In a robot joint's brake, a star-shaped disc is clamped between two dry linings and slips when overloaded. Each lining is bonded to a plate that turns with the motor shaft. This is that plate, and both sides use the same one.

Everything is centred on the shaft, which is Ø21.96 here with two flats 20.0 apart. The lining is a ring 22.5 x 30 x 0.8 mm. On one plate's back a wave spring presses with 470 N, between Ø23 and Ø30; the other plate rests on a circlip of about Ø25.

Each plate passes up to 2.6 Nm to the shaft. It must slide freely as the linings wear by 0.13 mm each. There is room for 1.5 mm of thickness. The inside is dry and closed. With two plates in each of two joints, we need 8,000 a year.

A flat washer with a flatted bore is enough. The spring presses in line with the lining. The circlip bears about 1.4 mm further in, and 470 × 1.4 / 2π = 105 N·mm bends that plate's 3.9 mm wide ring with about 110 MPa. Its outside is Ø30, like the lining, so the whole ring is backed.

The load that counts is on the flats. With its room on the shaft the plate turns 1.6°, until it touches each flat only at the end, 4.5 mm from the middle. There 2.6 Nm gives 2600 / (2 × 4.5) = 290 N on each side. The shaft is of tempered 42CrMo4, which yields at about 750 MPa, so its edge beds in until a strip 0.32 mm wide carries the load over the plate's 1.21 mm. That takes a dent of only 0.01 mm, which does no harm, and the plate's hard spring steel bears the pressure.

The bore has 0.12 mm of room a side, on the round and on the flats, so the plate follows the wear without sticking. The whole outline is laser cut from strip in one pass, with no bending or machining afterwards.

The part in CadQuery (millimetres):

```python
"""Large pressure plate. Turns with the shaft and carries a friction washer, so that only the star's two faces slip."""

import cadquery as cq

SLIP = 0.02  # a side, off a pilot
PRESSURE_T, FRICTION_W = 1.21, 4
END_R = 11
FLATS = 20


def flatted_bore(play, flat_play):
    """Fits the shaft's upper end."""
    flats = cq.Workplane("XY").rect(4 * END_R, FLATS + 2 * (flat_play + play)).extrude(PRESSURE_T)
    return cq.Workplane("XY").circle(END_R + play).extrude(PRESSURE_T).intersect(flats)


plate = (
    cq.Workplane("XY")
    .circle(END_R + FRICTION_W)
    .extrude(PRESSURE_T)
    .cut(flatted_bore(0.1, SLIP))
)

result = plate
```
